- Holds the upper end of a vertical feed screw. Datum: the screw's axis and the block's underside; y points back.
- Bearings: two of 8 x 19 x 6 mm with a 0.2 mm shim between, starting at z = 1.5. A cap, 28 x 23 mm and 2.5 mm thick, clamps their outer rings with four M3 screws at (±10.5, ±8). A lock nut, 4 mm high, stands on the inner rings.
- Mounting: plate 78 mm wide, face at y = 30; M4 screws at x = ±32, 4 mm dowels at x = ±10 standing out 6.5 mm, all at z = 11.
- A carriage passes: two towers, inner faces at x = ±15.5, rear faces at y = 11, inner rear corners bevelled. Its middle rises to z = -2, its front wall is at y = -20.5 and meets the towers in corners of 10 mm radius.
- Coupling, 19 mm across, from z = 18 up.
- Return spring, 10.4 mm across, at (20.5, 19), hung on a 3 mm pin at z = 18.
- Thrust: 78 N in a weld, 600 N at worst.
- 200 a year.

The towers leave only a narrow way to the screw, so the block is T-shaped: a 78 mm wide root behind them, and a 29 mm nose between them with 1 mm free on each side, and 0.66 mm at its front corners, where the towers round into the carriage's front wall. Fillets of 4.5 mm at the nose's root use the room that the bevels give.

The root is 22 mm high, but the nose only 13.3 mm, so that cap and lock nut fit under the coupling. At 600 N the section through seat and cap screws sees 600 x 8 / (12.8 x 13.3² / 6) = 13 MPa.

The bearing stack is 12.2 mm high and its seat 11.8 mm deep. The rings stand 0.4 mm proud, and the cap clamps them before it can touch the block. Seat and top face are milled in one set-up to hold that difference.

One dowel gets a round hole, the other a slot, so both enter freely. An 11 mm hole clears the spring. The block is 6061, anodised with its fits masked.

CAD program (FreeCAD, mm):

```python
"""Bearing block."""

import math
import FreeCAD as App
import Part
from FreeCAD import Vector

SIDES = (-1, 1)
PITCH = {3: 0.5, 4: 0.7, 5: 0.8, 6: 1, 8: 1.25}  # ISO 261 coarse
PIN_PRESS = 0.02
LEAD_IN, DRILL_POINT, REAM_STOCK = 0.5, 140, 0.2
STAGE_W = 78
PLATE_D = 60
PLATE_T = 10
BLOCK_Z = 121
BLOCK_T = 22
PLATE_SCREW_X = 32
DOWEL_X = 10
DOWEL_D = 4
DOWEL_L = 16
DOWEL_DEPTH, DOWEL_SLOT = DOWEL_L - PLATE_T + 1.5, (DOWEL_D + 1, DOWEL_D + 0.02)  # the left dowel lies in a slot along the pair
NOSE_W = 29
NOSE_Y = (-13, 12)
NOSE_R = 4.5
THRUST_D = 19
THRUST_W = 6
THRUST_Z = 122.5
THRUST_BORE = THRUST_D - 3
THRUST_SHIM, THRUST_PINCH = 0.2, 0.4  # the cap clamps the outer rings on a shim, and the lock nut draws the inner ones free of play
CAP_Z = THRUST_Z + 2 * THRUST_W + THRUST_SHIM
NOSE_T = CAP_Z - THRUST_PINCH - BLOCK_Z
RETURN_AT = (20.5, 19)
RETURN_HOLE = 11
ANCHOR_D, ANCHOR_L, ANCHOR_Z = 3, 28, (51, 139)
ANCHOR_SEAT = ANCHOR_D - PIN_PRESS
CAP_SCREWS = [(x * 10.5, y * 8) for x in SIDES for y in SIDES]
X, Y, Z = Vector(1, 0, 0), Vector(0, 1, 0), Vector(0, 0, 1)


def level(z, points):
    return [Vector(x, y, z) for x, y in points]


def upright(y, points):
    return [Vector(x, y, z) for x, z in points]


def flank(x, points):
    return [Vector(x, y, z) for y, z in points]


def pair(half, other=0):
    return [(side * half, other) for side in SIDES]


def span(width):
    return -width / 2, width / 2


def block(xs, ys, zs):
    return Part.makeBox(xs[1] - xs[0], ys[1] - ys[0], zs[1] - zs[0], Vector(xs[0], ys[0], zs[0]))


def drilled(body, places, way, d, depth):
    """Holes at places; way points out of the work."""
    for place in places:
        body = body.cut(Part.makeCylinder(d / 2, depth, place - way * depth, way))
    return body


def blind(body, places, way, d, depth):
    """A drilled hole that ends in the drill's point."""
    body = drilled(body, places, way, d, depth)
    point = d / 2 / math.tan(math.radians(DRILL_POINT / 2))
    for place in places:
        body = body.cut(Part.makeCone(0, d / 2, point, place - way * (depth + point), way))
    return body


def lead_in(body, places, way, d):
    for place in places:
        body = body.cut(Part.makeCone(d / 2, d / 2 + LEAD_IN, LEAD_IN, place - way * LEAD_IN, way))
    return body


def bored(body, places, way, d, depth):
    body = drilled(body, places, way, d, depth)
    return lead_in(body, places, way, d)


def tapped(body, places, way, size, depth):
    body = blind(body, places, way, size - PITCH[size], depth + 3 * PITCH[size])
    return drilled(body, places, way, size, depth)


def reamed(body, places, way, d, depth):
    body = blind(body, places, way, round(d - REAM_STOCK, 1), depth + 1)
    return bored(body, places, way, d, depth)


def slot(size, centre, y):
    """The outline of a slot along x, upright at y."""
    x, z = centre
    r = size[1] / 2
    half = size[0] / 2 - r
    a, b = Vector(x - half, y, z + r), Vector(x + half, y, z + r)
    c, d = Vector(x + half, y, z - r), Vector(x - half, y, z - r)
    return Part.Wire([
        Part.LineSegment(a, b).toShape(),
        Part.Arc(b, Vector(x + half + r, y, z), c).toShape(),
        Part.LineSegment(c, d).toShape(),
        Part.Arc(d, Vector(x - half - r, y, z), a).toShape(),
    ])


def cross_plate(thickness, front_y=-PLATE_D / 2):
    """The blank of a plate that stands out from the back plate on two screws; a dowel in a hole places it, and one in a slot levels it."""
    back = PLATE_D / 2
    body = block(span(STAGE_W), (front_y, back), (0, thickness))
    body = tapped(body, upright(back, pair(PLATE_SCREW_X, thickness / 2)), Y, 4, 12)
    slot_at, hole_at = pair(DOWEL_X, thickness / 2)
    body = reamed(body, upright(back, [hole_at]), Y, DOWEL_D, DOWEL_DEPTH)
    body = body.cut(Part.Face(slot(DOWEL_SLOT, slot_at, back)).extrude(Y * -DOWEL_DEPTH))
    mouth = slot([side + 2 * LEAD_IN for side in DOWEL_SLOT], slot_at, back)
    return body.cut(Part.makeLoft([mouth, slot(DOWEL_SLOT, slot_at, back - LEAD_IN)], True, True))


def make_bearing_block():
    body = cross_plate(BLOCK_T, NOSE_Y[1])
    body = body.fuse(block(span(NOSE_W), NOSE_Y, (0, BLOCK_T))).removeSplitter()
    corners = [
        e for e in body.Edges
        if e.BoundBox.ZLength > BLOCK_T - 0.1
        and abs(e.CenterOfMass.y - NOSE_Y[1]) < 0.1
        and abs(e.CenterOfMass.x) < NOSE_W
    ]
    body = body.makeFillet(NOSE_R, corners)
    body = body.cut(block(span(STAGE_W), NOSE_Y, (NOSE_T, BLOCK_T)))
    seat = level(NOSE_T, [(0, 0)])
    body = bored(body, seat, Z, THRUST_D, NOSE_T - THRUST_Z + BLOCK_Z)
    body = drilled(body, seat, Z, THRUST_BORE, NOSE_T)
    body = tapped(body, level(NOSE_T, CAP_SCREWS), Z, 3, 7)
    body = drilled(body, level(BLOCK_T, [RETURN_AT]), Z, RETURN_HOLE, BLOCK_T)
    body = reamed(body, flank(STAGE_W / 2, [(RETURN_AT[1], ANCHOR_Z[1] - BLOCK_Z)]), X, ANCHOR_SEAT, ANCHOR_L + 0.5)
    return body.removeSplitter()


result = make_bearing_block()
Part.show(result)
```
